Sides and back of a cutting machine's control cabinet, 620 mm high. Distances are back from the front face, sideways from the middle, and up from the floor.

- The front cover's lips are 596 mm apart inside and 28 mm deep. Its M4 screws sit 17 mm back, at heights 60, 310 and 560 on both sides.
- Floor and roof plates, 592 mm wide, are welded in.
- An equipment chassis, about 15 kg, has M6 nuts at ±268 mm, heights 140 and 560, against the back.
- An air outlet with a 112 mm passage and M4 screws on a 105 mm square goes in the back, at -150 mm, height 520, away from the torches.
- A 22 mm main switch goes in the + side, 120 mm back, height 480.
- A torch head passes behind: stay within 360 mm back and 305 mm sideways.
- Conductive dust outside. 30 a year.

Dust gets in at seams, so sides and back are one sheet with two bends. The front cover's lips slide over it, so it is 595 mm wide outside. At 596 mm there would be no play, and about 0.08 mm of powder on each of the four meeting faces would make it 0.3 mm too wide; at 595 mm, 0.7 mm is left for folding errors. The side walls are then 591 mm apart inside, so the designer of the floor and roof plates is asked to narrow them from 592 to 591 mm. The back is 350 mm behind the front face, 10 mm inside the limit. The side walls begin 4.5 mm behind the face, clear of the cover's front.

The sheet is 2 mm DC01. The chassis hangs on four M6 screws, 420 mm apart in height, close to the back wall. Its 150 N loads the screws mainly in shear, so no stiffener is needed. Floor and roof, welded in, hold the shape.

M4 threads would not hold in 2 mm, so the places for front cover and outlet are 5.4 mm holes for self-clinching nuts. The chassis has its own nuts and gets 6.6 mm clearance holes. The main switch's hole is 22.5 mm.

The shell is laser-cut, folded, drilled, welded to floor and roof, and powder-coated.

The part in build123d (millimetres):

```python
"""Console shell."""

from build123d import *

CLEAR = {3: 3.4, 4: 4.5, 5: 5.5, 6: 6.6, 8: 9, 10: 11, 12: 13.5}  # ISO 273 medium
CLINCH = {4: 5.4, 5: 6.4, 6: 8.7}  # holes for self-clinching nuts
THIN = 2
WALL = 6


def grid(first, second):
    return [(a, b) for a in first for b in second]


def about(middle, points):
    return [(middle[0] + a, middle[1] + b) for a, b in points]


CONSOLE_W = 600
CONSOLE_H = 620
CONSOLE_D = 350
FRONT_SCREWS = grid([-17], (60, 310, 560))
DEVICE_HOLE = 22.5
CHASSIS_SCREWS = grid((-268, 268), (140, 560))
VENT_AT = (-150, 520)
VENT_D = 112
FAN_SCREWS = grid((-52.5, 52.5), (-52.5, 52.5))
MAIN_SWITCH = (-120, 480)
FACING = {"+Z": (0, 0, 0), "-Z": (180, 0, 0), "+X": (0, 90, 0), "-X": (0, -90, 0), "+Y": (-90, 0, 0), "-Y": (90, 0, 0)}


def on(side, level, points=((0, 0),)):
    """Places on the face that looks toward side, each with its z out of that face."""
    return [Location({"X": (level, a, b), "Y": (a, level, b), "Z": (a, b, level)}[side[1]], FACING[side]) for a, b in points]


def holes(places, d, depth=None):
    with Locations(*places):
        Hole(d / 2, depth)


def outline(points, plane=Plane.XY):
    """A closed sketch through corners (u, v) or (u, v, radius)."""
    if sum(a[0] * b[1] - b[0] * a[1] for a, b in zip(points, points[1:] + points[:1])) < 0:
        points = points[::-1]
    with BuildSketch(plane) as sketch:
        Polygon(*[p[:2] for p in points], align=None)
        for u, v, radius in (p for p in points if len(p) > 2 and p[2]):
            fillet(sketch.vertices().sort_by_distance((u, v, 0))[0], radius)
    return sketch.sketch


def folded(path, t, radius, plane=Plane.XY):
    """The section of a bent sheet that lies to the left of path."""
    ways = [(Vector(b) - Vector(a)).normalized() for a, b in zip(path, path[1:])]
    near, far = [], []
    for point, a, b in zip(path, ways[:1] + ways, ways + ways[-1:]):
        turn, shift = a.cross(b).Z, Vector(-a.Y - b.Y, a.X + b.X) * t / (1 + a.dot(b))
        bent = abs(turn) > 1e-9
        near.append((*point, bent * (radius + t * (turn > 0))))
        far.append((point[0] + shift.X, point[1] + shift.Y, bent * (radius + t * (turn < 0))))
    return outline(near + far[::-1], plane)


LIP_PLAY = 0.5  # on each side, under the front cover's lips, for powder and folding errors
SHELL_Y, SHELL_FRONT = CONSOLE_W / 2 - THIN - LIP_PLAY, -4.5

with BuildPart() as part:
    extrude(folded([(SHELL_FRONT, SHELL_Y), (-CONSOLE_D, SHELL_Y), (-CONSOLE_D, -SHELL_Y), (SHELL_FRONT, -SHELL_Y)], THIN, THIN), CONSOLE_H)
    holes(on("+Y", 0, FRONT_SCREWS), CLINCH[4])
    holes(on("-X", -CONSOLE_D, CHASSIS_SCREWS), CLEAR[6], WALL)
    holes(on("-X", -CONSOLE_D, [VENT_AT]), VENT_D, WALL)
    holes(on("-X", -CONSOLE_D, about(VENT_AT, FAN_SCREWS)), CLINCH[4], WALL)
    holes(on("+Y", SHELL_Y, [MAIN_SWITCH]), DEVICE_HOLE, WALL)

result = part.part
```
